Job: the rear end of a drone's hull, carrying avionics, the pusher motor and two legs. Coordinates in mm: x forward, y left, z up. It runs from a bonded bulkhead at x -78 to a flat face at x -319, on the agreed outer lines. Eight 4 mm pegs come through the bulkhead, and a 6 mm peg from each bonded wing root at x -115.

Neighbours:
- Motor plate on the flat face: four M3 on a 52 circle, four 7 mm air holes on a 48 circle, 35 N of thrust forward.
- Avionics tray at z -34: four M3 on 72 x 70 about x -144, reached from above through a screwed hatch.
- Rangefinder, 21 x 35 x 13, looking straight down at x -135, base at z -70.
- Motor controller, 62 x 30, on a finned plate of 100 x 36.8 let into the belly at x -226, two M3 88 apart, fins outside.
- Legs: removable 8 mm rods from x -86.5, y ±100, z -18, outward and 40° down, about 135 N on each foot.

Expect showers. Twenty a year, no mould budget.

So many mounts inside a curved shell suit powder printing, and at 20 a year PA12 needs no tooling. The skin is 1 mm, filled and painted.

At the flat face the hollow stops about 10 mm short. That leaves a solid end for the motor plate's inserts, in holes 6.5 mm deep, and for the thrust. A 34 mm bore clears the heads of the motor's screws, and four 7 mm outlets behind the plate let out cooling air and the motor's leads.

Four 9 mm posts rise from the belly to the avionics tray. The rangefinder drops into a fitted pocket over its own window. The controller's plate lies in a recess with 0.5 mm round it, and a 76 x 32 opening lets the controller through while the fins stay in the airstream.

Each leg has a 76 mm deep socket, flattened against the bulkhead, with a web that spreads the bending. The hatch sits on a sunken, sealed ledge with six screw bosses.

The part in FreeCAD (millimetres):

```python
"""Tail shell."""

import math
import FreeCAD as App
import Part
from FreeCAD import Vector

HEIGHT = 210  # plane of the booms above the floor: the aircraft stands level on its legs
WALL = 1
END_RIB = 1.5
PLY = 3
EDGE = 0.7  # half the thickness of the trailing edge
STATIONS = (0.05, 0.2, 0.4, 0.6, 0.75, 0.9)  # fractions of the chord at which a section's heights are given
FOIL = (4.2, 7.0, 7.1, 5.2, 3.3, 1.3, 2.7, 4.1, 4.3, 3.8, 2.9, 1.4)  # reflexed section, % of chord above and below
BODY_Y = 260
BOOM_Y = 360
ROOT_Y = 395
TIP_Y = 1122
BOOM_CHORD = (197, -210, -3, -3)  # x of the leading and trailing edge, then their z
TIP_CHORD = (-219, -401, 13, 18)
ROOT_SWELL = (0, 0, 0.6, 2, 2.5, 1.5)  # the upper skin fills out from the wing's root to the body
BODY = [  # guide rows of the centre body: y, chord as above, half height of the tail face, heights above and below
    (0, 459, -319, -6, 0, 35, 46, 90, 92, 75, 58, 42, 36, 53, 78, 93, 77, 45),
    (24, 454, -319, -6, 0, 28, 47, 90, 91, 74, 57, 40, 36, 53, 78, 93, 76, 43),
    (44, 446, -319, -6, 0, EDGE, 47, 89, 90, 74, 57, 34, 35, 52, 77, 92, 75, 41),
    (82, 420, -240, -6, -2, EDGE, 43, 86, 89, 78, 64, 36, 30, 47, 73, 92, 85, 47),
    (136, 352, -196, -6, -5, EDGE, 28, 66, 88, 80, 69, 27, 20, 40, 72, 87, 82, 32),
    (178, 301, -176, -7, -8, EDGE, 16, 36, 50, 48, 33, 9, 11, 24, 41, 51, 37, 9),
]
BODY_BLEND = 40  # pitch of the rows over which the body runs out into the wing
REAR_X = -78  # the bulkhead; the skin has seams here and at BODY_Y
TAIL_X = BODY[0][2]
FLANGE = 8  # bonding flange beside a bulkhead
SEAM_PEG_Y = (60, 215)
SEAM_SLOT = (5.5, 4.5)  # each peg enters a slot, which takes up the difference in shrinkage between two shells
STUB_PEG, STUB_PEG_AT = (6, 6), (-115, -4)  # peg that sets a wing stub's incidence
STUB_SLOT = 9  # each enters a slot along the chord; the spar places the stub lengthwise
LEG_D, LEG_L, LEG_DROP, LEG_Y = 8, 280, 40, 100  # rod, its slope below the horizontal, and where it starts
LEG_SOCKET_D, LEG_GRIP, LEG_WEB, LEG_SET = 16, 76, 26, 8.5  # socket, its web on the bulkhead, axis from the seam
LEG_SCREW_AT = 70
FOOT_D = 24
BOND = 0.3  # play across what is bonded in a printed or laser-cut piece
SLIDE = 0.4  # play across what slides in a printed piece
SET_SCREW_L = 4
FIREWALL_PCD = 52
VENT_D = 7
VENT_PCD = 48
TAIL_BORE = 34
HATCH = (-222, -99, 38, 78, 10, [(-231, 20), (-160, 68), (-90, 50)])
LEDGE = 14
LEDGE_TOP = 3
LEDGE_BOTTOM = 4.2
HATCH_SEAT = 3.6
DRAIN_D, DRAIN_X = 4, -87  # where water gathers
AVIONICS_Z = -34
STACK_X = -144
STACK_HOLES = (72, 70)
RANGER_X, RANGER_Z, RANGER = -135, -70, (21, 35, 13)
ESC = (62, 30, 12)
FIN_COUNT = 11
FIN_PITCH = 7.2
FIN_T = 0.8
COOLER, COOLER_SCREWS = (100, (FIN_COUNT - 1) * FIN_PITCH + FIN_T, 1.5), (88, 7 * FIN_PITCH)
TAIL_ESC_X, TAIL_ESC_SUNK, TAIL_FIN_COUNT = -226, 2, 6  # the pusher's controller sits on a heat sink in the tail's belly
TAIL_COOLER = (COOLER[0], (TAIL_FIN_COUNT - 1) * FIN_PITCH + FIN_T, COOLER[2])
TAIL_COOLER_SCREWS = [(COOLER_SCREWS[0] / 2, 0), (-COOLER_SCREWS[0] / 2, 0)]
FAR = 600  # beyond any section


def mix(a, b, t):
    return tuple(p + (q - p) * t for p, q in zip(a, b))


def foil(y, lead, trail, z_lead, z_trail):
    return (y, lead, trail, z_lead, z_trail, EDGE, *(h * (lead - trail) / 100 for h in FOIL))


def wing_row(y):
    row = foil(y, *mix(BOOM_CHORD, TIP_CHORD, (y - BOOM_Y) / (TIP_Y - BOOM_Y)))
    inboard = max(ROOT_Y - y, 0) / (ROOT_Y - BODY_Y)
    return (*row[:6], *(h + inboard * swell for h, swell in zip(row[6:12], ROOT_SWELL)), *row[12:])


def on_row(row, a):
    """A point of a section: a runs from -1 (trailing edge, below) through 0 (leading edge) to 1 (above)."""
    y, lead, trail, z_lead, z_trail, edge = row[:6]
    u = a * a
    fullness = sum((h - s * edge) / (math.sqrt(s) * (1 - s)) * math.prod((u - o) / (s - o) for o in STATIONS if o != s)
                   for s, h in zip(STATIONS, row[6:12] if a >= 0 else row[12:]))
    return Vector(lead + (trail - lead) * u, y, z_lead + (z_trail - z_lead) * u + a * ((1 - u) * fullness + abs(a) * edge))


def on_body(s, a):
    """The centre body, faired along its guide rows; s counts rows from the centre line."""
    rows = [(-BODY[1][0], *BODY[1][1:]), *BODY, *(wing_row(BODY_Y + BODY_BLEND * k) for k in (-1, 0, 1, 2))]
    k, t = int(abs(s)), abs(s) % 1
    weights = ((1 - t) ** 3, 3 * t**3 - 6 * t**2 + 4, -3 * t**3 + 3 * t**2 + 3 * t + 1, t**3)
    y, *rest = [sum(w * v for w, v in zip(weights, column)) / 6 for column in zip(*rows[k:k + 4])]
    return on_row((math.copysign(y, s), *rest), a)


def profile(surface, s, depth):
    """A section of a surface, set in by depth; it stops short of the thin trailing edge."""
    chord = surface(s, 0) - surface(s, 1)
    across = (surface(s, 0.5) - surface(s, -0.5)).cross(chord).normalize()
    last, steps = math.sqrt(1 - 10 * depth / chord.Length), [float(k) for k in range(33)]

    def inset(a):
        normal = (surface(s + 1e-3, a) - surface(s, a)).cross(surface(s, a + 1e-4) - surface(s, a - 1e-4)).normalize()
        flat = normal - across * normal.dot(across)
        return surface(s, a) - flat * (depth / flat.dot(flat))

    upper, lower = ([inset(side * last * k / steps[-1]) for k in steps] for side in (1, -1))
    above, below = Part.BSplineCurve(), Part.BSplineCurve()
    above.interpolate(Points=upper, Parameters=steps)
    below.interpolate(Points=lower[::-1], Parameters=steps)
    return Part.Wire([above.toShape(), Part.makeLine(upper[-1], lower[-1]), below.toShape()])


def body_skin(depth=0):
    count = 2 * (len(BODY) + 1)
    return Part.makeLoft([profile(on_body, k / 2, depth) for k in range(-count, count + 1)], True, False, False, 8)


def skin_point(x, y, side=1):
    """Where the centre body's upper (1) or lower (-1) skin lies at x, y."""
    low, high = -len(BODY) - 1, len(BODY) + 1
    while high - low > 1e-6:
        s = (low + high) / 2
        low, high = (s, high) if on_body(s, 0).y < y else (low, s)
    lead, trail = on_body(s, 0).x, on_body(s, 1).x
    return Vector(x, y, on_body(s, side * math.sqrt((lead - x) / (lead - trail))).z)


def plane(origin, x_dir, z_dir):
    return App.Placement(origin, App.Rotation(x_dir, z_dir.cross(x_dir), z_dir, "ZXY"))


def shifted(on, x=0, y=0, z=0):
    return on * App.Placement(Vector(x, y, z), App.Rotation())


def deck(x, y, side=1):
    """The plane that touches the skin there, z outward."""
    along = skin_point(x + 1, y, side) - skin_point(x - 1, y, side)
    across = skin_point(x, y + 1, side) - skin_point(x, y - 1, side)
    return plane(skin_point(x, y, side), along, along.cross(across) * side)


def along_x(x, y=0, z=0, way=1):
    return plane(Vector(x, y, z), Vector(0, 0, 1), Vector(way, 0, 0))


def block(x=(-FAR, FAR), y=(-FAR, FAR), z=(-FAR, FAR), on=App.Placement()):
    box = Part.makeBox(x[1] - x[0], y[1] - y[0], z[1] - z[0], Vector(x[0], y[0], z[0]))
    return box.transformed(on.toMatrix())


def about(middle, width):
    return middle - width / 2, middle + width / 2


def rod(on, d, start, end):
    return Part.makeCylinder(d / 2, end - start, on.multVec(Vector(0, 0, start)), on.Rotation.multVec(Vector(0, 0, 1)))


def cone(on, d0, d1, start, end):
    return Part.makeCone(d0 / 2, d1 / 2, end - start, on.multVec(Vector(0, 0, start)), on.Rotation.multVec(Vector(0, 0, 1)))


def slot(on, length, width, depth):
    """A slot along the plane's x, cut to this depth on either side of the plane"""
    a, r = (length - width) / 2, width / 2
    outline = Part.Wire([
        Part.LineSegment(Vector(-a, -r, 0), Vector(a, -r, 0)).toShape(),
        Part.Arc(Vector(a, -r, 0), Vector(a + r, 0, 0), Vector(a, r, 0)).toShape(),
        Part.LineSegment(Vector(a, r, 0), Vector(-a, r, 0)).toShape(),
        Part.Arc(Vector(-a, r, 0), Vector(-a - r, 0, 0), Vector(-a, -r, 0)).toShape(),
    ])
    return Part.Face(outline).extrude(Vector(0, 0, 2 * depth)).transformed(shifted(on, z=-depth).toMatrix())


def grid(pitch, x=0, y=0):
    return [(x + i * pitch[0] / 2, y + j * pitch[1] / 2) for i in (1, -1) for j in (1, -1)]


def polar(radius, start=0):
    angles = [math.radians(start + 90 * k) for k in range(4)]
    return [(radius * math.cos(a), radius * math.sin(a)) for a in angles]


def rounded(prism, radius):
    """An upright prism with round corners"""
    return prism.makeFillet(radius, [e for e in prism.Edges if abs(e.Vertexes[0].Z - e.Vertexes[-1].Z) > 1])


TAIL_FACE = along_x(TAIL_X, way=-1)
TAIL_ESC = shifted(deck(TAIL_ESC_X, 0, -1) * App.Placement(Vector(), App.Rotation(Vector(1, 0, 0), 180)),
                   z=TAIL_ESC_SUNK)  # z points into the hull
LEG_Z = FOOT_D / 2 + LEG_L * math.sin(math.radians(LEG_DROP)) - HEIGHT
LEGS = [App.Placement(Vector(REAR_X - LEG_SET, side * LEG_Y, LEG_Z),
                      App.Rotation(Vector(1, 0, 0), -side * (90 + LEG_DROP)) * App.Rotation(Vector(0, 0, 1), 180))
        for side in (1, -1)]  # z runs down the leg, x away from the bulkhead
LEG_SCREWS = [leg * along_x(LEG_D / 2 + SET_SCREW_L, z=LEG_SCREW_AT) for leg in LEGS]


def frame_outline(x, inset):
    """The body's section at x, set in from the skin, as a chain of arcs."""
    end = BODY_Y - END_RIB - inset
    rims = []
    for side in (1, -1):
        half = [shifted(deck(x, end * k / 12, side), z=-inset).Base for k in range(13)]
        rims.append([Vector(x, -p.y, p.z) for p in half[:0:-1]] + [Vector(x, p.y, p.z) for p in half])
    upper, lower = rims[0][::-1], rims[1]
    edges = []
    for rim, following in ((lower, upper), (upper, lower)):
        for k in range(0, len(rim) - 1, 2):
            edges.append(Part.Arc(*rim[k:k + 3]).toShape())
        edges.append(Part.makeLine(rim[-1], following[0]))
    return Part.Face(Part.Wire(edges))


def hatch_prism(grow):
    rear, front, rear_half, front_half, radius, _ = HATCH
    slope = (front_half - rear_half) / (front - rear)
    half = []
    for x in (front + grow, rear - grow):
        half.append((x, rear_half + slope * (x - rear) + grow * math.hypot(1, slope)))
    corners = [Vector(x, y, 5) for x, y in half] + [Vector(x, -y, 5) for x, y in half[::-1]]
    prism = Part.Face(Part.makePolygon(corners + corners[:1])).extrude(Vector(0, 0, 100))
    return rounded(prism, radius + grow)


def hatch_seats():
    return [deck(x, side * y) for x, y in HATCH[5] for side in (1, -1)]


def seam_pegs(x):
    """The y and z of the pegs that pass the bulkhead at x."""
    spots = [shifted(deck(x, y, face), z=-FLANGE).Base for y in SEAM_PEG_Y for face in (1, -1)]
    return [(side * round(p.y), round(p.z)) for p in spots for side in (1, -1)]


def seam_slots(x):
    """The inner slots stand upright and centre the seam; the outer ones lie along the span and set its height and roll"""
    slots = []
    for y, z in seam_pegs(x):
        length_dir = Vector(0, 0, 1) if abs(y) < sum(SEAM_PEG_Y) / 2 else Vector(0, 1, 0)
        slots.append(slot(plane(Vector(x, y, z), length_dir, Vector(1, 0, 0)), *SEAM_SLOT, PLY + 1))
    return slots


def bulkhead_flange(x):
    """The flange behind a bulkhead, with a lug for each peg"""
    start = x - PLY / 2
    opening = frame_outline(x, FLANGE).extrude(Vector(-2 * PLY, 0, 0))
    opening = opening.cut([rod(along_x(x, y, z), 11, -3 * PLY, PLY) for y, z in seam_pegs(x)])
    return block(x=(start - END_RIB, start)).cut(opening)


def hatch_anchors():
    """The bosses under a hatch's ledge, and their blind holes"""
    boss, pocket, hole, depth = 10.5, 8.6, 4, 9
    seats = hatch_seats()
    bosses = [rod(seat, boss, -depth - END_RIB, 1) for seat in seats]
    holes = [rod(seat, pocket, -HATCH_SEAT, 1).fuse(rod(seat, hole, -depth, 0)) for seat in seats]
    return bosses, holes


def body_shell(x1, inside):
    """The centre body behind x1: skin, end ribs, flange, the hatch's ledge with its bosses, and what stands inside."""
    bosses, holes = hatch_anchors()
    room = body_skin(WALL).common(block(x=(-FAR - 1, x1 + 1), y=about(0, 2 * (BODY_Y - END_RIB))))
    room = room.cut(hatch_prism(LEDGE + 2.5).cut(body_skin(LEDGE_BOTTOM)))
    room = room.cut(bosses)
    room = room.cut(bulkhead_flange(x1))
    room = room.cut(inside)
    shell = body_skin().common(block(x=(-FAR, x1)))
    shell = shell.cut(hatch_prism(LEDGE).cut(body_skin(LEDGE_TOP)))
    shell = shell.cut(room)
    shell = shell.cut(hatch_prism(0))
    shell = shell.cut(holes)
    return shell.cut(rod(App.Placement(Vector(DRAIN_X, 0, 0), App.Rotation()), DRAIN_D, -FAR, 0))


def leg_web(leg):
    """It spreads the leg's moment over the bulkhead, to which it is bonded"""
    face = PLY / 2 - LEG_SET
    return block(x=(face, face + END_RIB), y=about(0, LEG_WEB), z=(-3, LEG_GRIP), on=leg)


def leg_socket(leg):
    """A sleeve with its flat side on the bulkhead, and a boss for the set screw"""
    sleeve = rod(leg, LEG_SOCKET_D, -3, LEG_GRIP).common(block(x=(PLY / 2 - LEG_SET, FAR), on=leg))
    return sleeve.fuse(rod(leg * along_x(0, z=LEG_SCREW_AT), 8, 0, LEG_D / 2 + SET_SCREW_L + SLIDE))


def end_holes(x):
    """Bores for the legs and their inserts, and slots for the pegs of the seam and the stubs"""
    bore = LEG_D + SLIDE
    holes = seam_slots(x)
    for side in (1, -1):
        at = Vector(STUB_PEG_AT[0], side * BODY_Y, STUB_PEG_AT[1])
        holes.append(slot(plane(at, Vector(1, 0, 0), Vector(0, 1, 0)), STUB_SLOT, STUB_PEG[0] + BOND, 2))
    for leg, screw in zip(LEGS, LEG_SCREWS):
        holes += [rod(leg, bore, 0, LEG_GRIP - 1), cone(leg, bore, bore + 2, LEG_GRIP - 1, LEG_GRIP), rod(screw, 4, -LEG_D, 1)]
    return holes


posts = [App.Placement(Vector(x, y, AVIONICS_Z), App.Rotation()) for x, y in grid(STACK_HOLES, STACK_X)]
inside = [rod(post, 9, -70, 0) for post in posts]
inside.append(block(about(RANGER_X, RANGER[0] + 4), about(0, RANGER[1] + 4), (RANGER_Z - 17, RANGER_Z + 3)))
inside += [leg_web(leg) for leg in LEGS]
bay = shifted(TAIL_ESC, z=2)  # frame of the controller bay
inside.append(block(about(0, TAIL_COOLER[0] + 4), about(0, TAIL_COOLER[1] + 4), (-20, 0), on=bay))
inside += [rod(shifted(bay, x, y), 9, 0, 4) for x, y in TAIL_COOLER_SCREWS]

shell = body_shell(REAR_X, inside)
shell = shell.fuse([leg_socket(leg) for leg in LEGS]).removeSplitter()
shell = shell.cut(end_holes(REAR_X))
shell = shell.cut([rod(post, 4, -6.5, 0) for post in posts])

# seat and window of the rangefinder
shell = shell.cut(block(about(RANGER_X, RANGER[0] + 0.6), about(0, RANGER[1] + 0.6), (RANGER_Z, RANGER_Z + 4)))
shell = shell.cut(block(about(RANGER_X, RANGER[0] - 5), about(0, RANGER[1] - 4), (RANGER_Z - 20, RANGER_Z)))

# air outlets and inserts behind the firewall
outlets = [rod(TAIL_FACE, TAIL_BORE, -12, 12)]
outlets += [rod(shifted(TAIL_FACE, x, y), VENT_D, -12, 12) for x, y in polar(VENT_PCD / 2, 45)]
shell = shell.cut(outlets)
shell = shell.cut([rod(shifted(TAIL_FACE, x, y), 4, -6.5, 0) for x, y in polar(FIREWALL_PCD / 2)])

# recess of the cooling plate, opening for the controller, and inserts
recess = rounded(block(about(0, TAIL_COOLER[0] + 1), about(0, TAIL_COOLER[1] + 1), (-10, 0)), 0.8)
shell = shell.cut(recess.transformed(TAIL_ESC.toMatrix()))
opening = rounded(block(about(0, ESC[0] + 14), about(0, ESC[1] + 2), (0, 3)), 2)
shell = shell.cut(opening.transformed(TAIL_ESC.toMatrix()))
shell = shell.cut([rod(shifted(TAIL_ESC, x, y), 4, -1, 7) for x, y in TAIL_COOLER_SCREWS])

result = shell.removeSplitter()
Part.show(result)
```
